This is the floor of an oil diffusion pump. Silicone oil boils on it at about 230 °C, with vacuum above and 1 bar below. It must not leak.

It enters the steel shell from below, into a seat 888 mm across whose shoulder is level with the floor's top face. Measure from that face and the centre, with angles anticlockwise from the foreline:

- Centre rod: M12, enters 12 mm.
- Temperature probe: 8 mm bore from the rim at 120°, 9 mm down, reaching 366 mm radius.
- Drain: 40 mm bore through the shell at −138°, its lowest point 5 mm down.

Underneath, six heaters totalling 24 kW are pressed on within 386 mm radius, and a 12.7 mm cooling tube runs at 398 mm. A thermal switch sits centrally on two M3 screws, 24 mm apart along −15°. Its cover takes three M4 screws on a 72 mm circle, at 75°, 195° and 315°.

Make 100 a year.

The floor passes heat up, holds 1 bar and carries the rod, probe and switch without a leak. It is an S235 disc, plasma cut, then turned flat on both faces so that the heaters touch all over. Its rim is turned too: at 887.4 mm it has 0.3 mm of play a side in its seat, less than a plasma cut strays.

It is 25 mm thick. The rod's tapped hole ends 21 mm down with its drill point, so a 20 mm plate would be pierced. Every other hole is blind too. Heat costs little: 24 kW over 0.47 m² drops 51,000 × 0.025 / 50 = 26 K through the plate.

Beyond 415 mm radius the underside is cut back to leave a 17 mm rim for the weld, clear of the cooling tube. With the rim held rigid, 0.75 × 0.1 × 442² / 17² = 51 MPa. A gutter 26 mm wide and 5 mm deep leads the last oil to the drain. It leaves 12 mm, or 102 MPa by the same sum; hot yield is about 150 MPa.

The model, in OpenSCAD:

```openscad
// Boiler plate. Its underside is at z = 0 and the floor's top face at z = 25;
// BOILER_Z and FLOOR_Z are the heights of these two faces in the pump.

$fn = 96;
eps = 0.01;

BODY_R = 450;
WALL = 8;
BORE_R = BODY_R - WALL;
// a side: what is turned off the rolled shell to seat this plate, and the plate's play there
TRUE_UP = 2;
SEAT_PLAY = 0.3;
SEAT_R = BORE_R + TRUE_UP;
BOILER_R = SEAT_R - SEAT_PLAY;
BOILER_Z = 87;
BOILER_T = 25;
BOILER_RELIEF = [415, 8];  // the rim is thinned for the weld
FLOOR_Z = BOILER_Z + BOILER_T;
SIGHT_ANGLE = -138;
// drains the floor through its corner weld, which lies flush there
GUTTER_R = 425;
GUTTER_W = 26;
GUTTER_DEPTH = 5;
WELL_ANGLE = 120;
WELL_Z = FLOOR_Z - 9;
WELL_BORE = [8, 78];            // diameter, depth
ROD_TAP = [12, 15, 10.2, 18];   // thread, thread depth, core, depth
CUTOUT_ANGLE = -105;
SWITCH_PITCH = 24;
SWITCH_TAP = [3, 7, 2.5, 9];
CAN_PCD = 72;
CAN_TAP = [4, 8, 3.3, 11];

// A place on the body whose z points outward.
module radial(angle, r, z) {
    rotate([0, 0, angle]) translate([r, 0, z]) rotate([0, 90, 0]) children();
}

// The room of a blind hole below z = 0, with its drill point.
module drilled(d, depth) {
    rotate_extrude()
        polygon([[0, eps], [0, -depth - 0.3 * d], [d / 2, -depth], [d / 2, eps]]);
}

module tapped(tap) {
    thread = tap[0];
    thread_depth = tap[1];
    core = tap[2];
    depth = tap[3];
    drilled(core, depth);
    translate([0, 0, -thread_depth]) cylinder(d = thread, h = thread_depth + eps);
}

// The underside at the cutout; its leads leave along y.
module cutout() {
    rotate([0, 0, CUTOUT_ANGLE + 90]) rotate([180, 0, 0]) children();
}

module blank() {
    rotate_extrude($fn = 360)
        polygon([
            [0, 0],
            [BOILER_RELIEF[0], 0],
            [BOILER_RELIEF[0], BOILER_RELIEF[1]],
            [BOILER_R, BOILER_RELIEF[1]],
            [BOILER_R, BOILER_T],
            [0, BOILER_T]
        ]);
}

module gutter() {
    rotate([0, 0, SIGHT_ANGLE])
        translate([0, 0, BOILER_T - GUTTER_DEPTH])
            linear_extrude(GUTTER_DEPTH + eps)
                hull()
                    for (r = [GUTTER_R, BODY_R])
                        translate([r, 0]) circle(d = GUTTER_W);
}

difference() {
    blank();
    translate([0, 0, BOILER_T]) tapped(ROD_TAP);
    cutout() {
        for (x = [-SWITCH_PITCH / 2, SWITCH_PITCH / 2])
            translate([x, 0, 0]) tapped(SWITCH_TAP);
        for (angle = [-90, 30, 150])
            rotate([0, 0, angle]) translate([CAN_PCD / 2, 0, 0]) tapped(CAN_TAP);
    }
    radial(WELL_ANGLE, SEAT_R, WELL_Z - BOILER_Z) drilled(WELL_BORE[0], WELL_BORE[1]);
    gutter();
}
```
